The shaft that opens and closes all three poles of a circuit breaker runs across the front of the case. Two split bearings hold it between the poles. The rear half of each stands on the case; wanted is the front half, which closes the bearing once the shaft lies in it.

- Shaft: 22 mm bright bar, turning 49° in 30 ms, for 10,000 operations.
- Joint face: through the shaft's axis, against a rear half 20 mm wide.
- Fixing: two M6 bolts from the rear, 18 mm above and below the axis. They reach 15.4 mm past the joint face.
- Load: in an 80 kA fault the shaft pushes forwards on the cap with about 13 kN, an estimate to be tested.
- Room: a frame plate stands 11.5 mm from the bearing's mid-plane.
- Greased at assembly, indoors.
- 6,000 a year.

In a fault the cap, not the case, holds the shaft back, so it is a solid block of phosphor bronze. Bronze runs against the steel shaft without a separate bush and is strong enough to take the bolts' threads. The block is sawn from bar, its half bore milled and its two holes tapped.

It is 20 mm wide, which leaves 1.5 mm to the frame plate, and 48 mm high. The bore is 22.1 mm, to let bright bar turn freely. Pressure on the shaft is 13,000 / (22 × 20) = 30 MPa.

Depth decides its strength. At 22 mm, 10.95 mm of metal is left in front of the bore. Each bolt pulls 6.5 kN, and the cap bends by 6500 × (18 − 5.5) = 81 Nm, or 81,000 / (20 × 10.95² / 6) = 203 MPa. Cast phosphor bronze yields at about 150 MPa and would stay bent, so the bar must be hard-drawn, with a yield strength of at least 300 MPa. The same depth takes the full 15.4 mm of bolt thread, so no nuts are needed in front.

The model, in build123d:

```python
"""Bearing cap."""

import math
from functools import partial
from build123d import *

POLE_SHAFT = (126, 200)
POLE_SHAFT_D = 22
BEARING_CAP, BEARING_WIDTH, BEARING_SCREW_Z = 22, 20, (POLE_SHAFT[1] - 18, POLE_SHAFT[1] + 18)
O = (0, 0)


def outline(*corners):
    """A polygon; a third number rounds that corner."""
    points = [c[:2] for c in corners]
    if sum(a[0] * b[1] - b[0] * a[1] for a, b in zip(points, points[1:] + points[:1])) < 0:
        points.reverse()
    with BuildSketch() as s:
        Polygon(*points, align=None)
        for radius in sorted({c[2] for c in corners if len(c) > 2 and c[2]}):
            wanted = [c[:2] for c in corners if c[2:] == (radius,)]
            fillet([v for v in s.vertices() if any(math.dist((v.X, v.Y), p) < 1e-5 for p in wanted)], radius)
    return s.sketch


def rect(u0, u1, v0, v1, r=0):
    return outline((u0, v0, r), (u1, v0, r), (u1, v1, r), (u0, v1, r))


def disc(centre, d):
    with BuildSketch() as s:
        with Locations(centre):
            Circle(d / 2)
    return s.sketch


PLANES = {"x": (Plane.YZ, 1), "y": (Plane.XZ, -1), "z": (Plane.XY, 1)}


def pad(axis, start, end, *sketches, taper=0, mode=Mode.ADD):
    """Extrudes sketches along an axis from start to end; with taper they narrow on the way."""
    plane, sign = PLANES[axis]
    base, length = plane.offset(sign * start), sign * (end - start)
    solids = []
    for face in (f for s in sketches for f in s.faces()):
        solid = Solid.extrude(base * face, base.z_dir * length)
        if taper:
            walls = [f for f in solid.faces() if abs(f.normal_at().dot(base.z_dir)) < 0.5]
            solid = solid.draft(walls, base, math.copysign(1, length) * taper)
        solids.append(solid)
    add(solids, mode=mode)


cut = partial(pad, mode=Mode.SUBTRACT)


def holes(axis, start, end, d, centres, taper=0):
    cut(axis, start, end, *[disc(c, d) for c in centres], taper=taper)


depth = BEARING_CAP
hole = 6

x = BEARING_WIDTH / 2
with BuildPart() as p:
    pad("x", -x, x, rect(0, depth, -24, 24))
    holes("x", -x, x, POLE_SHAFT_D + 0.1, [O])  # for bright bar
    holes("y", 0, depth, hole, [(0, z - POLE_SHAFT[1]) for z in BEARING_SCREW_Z])

result = p.part
```
